A touch screen with a 222 x 144 mm cover glass, corner radius 4 mm and mass 330 g, lies in a plastic tray on top of an indoor robot, and this part holds it there and keeps spilled drinks from the electronics below. Centred on the glass, the tray's flat ledge has an opening of 194 x 117 mm and ends at walls about 223 x 148 mm apart, measured along the ledge; the whole seat tilts 7 degrees, and water runs round the glass to a drain at the low edge. Technicians turn the assembly upside down, so the screen then hangs from this part. The screen's connector must pass through the middle, and 2,000 sets are built each year.

Holding and sealing can be one part: a closed frame die-cut from double-sided foam tape. The foam must be closed-cell, as open cells would soak a spilled drink through the band to the electronics. There are no screws through the glass and no joint in the ring for water to find.

The frame is 220 x 142 mm outside, 1 mm inside the glass edge all round, which keeps the tape out of sight and the path to the drain open. Its window is 200 x 122 mm, at least 2.5 mm clear of the ledge's opening on every side, so the whole width is supported and the connector passes freely.

That leaves a band 10 mm wide, about 6,800 mm² of adhesive. Upside down, the screen pulls with 3.2 N, or 0.5 kPa, which is very little for such tape. The foam is 1 mm thick and gives enough to follow a moulded ledge that isn't quite flat.

CAD program (CadQuery, mm):

```python
"""Screen gasket. Adhesive foam that bonds the screen in its tray"""

import cadquery as cq

SCREEN_W = 222
SCREEN_D = 144

GASKET, GASKET_WINDOW, GASKET_T = (SCREEN_W - 2, SCREEN_D - 2), (SCREEN_W - 22, SCREEN_D - 22), 1
CORNER_R = 4

window = cq.Workplane("XY").rect(*GASKET_WINDOW).extrude(GASKET_T).edges("|Z").fillet(CORNER_R)

gasket = (
    cq.Workplane("XY")
    .rect(*GASKET)
    .extrude(GASKET_T)
    .edges("|Z")
    .fillet(CORNER_R)
    .cut(window)
)

result = gasket
```
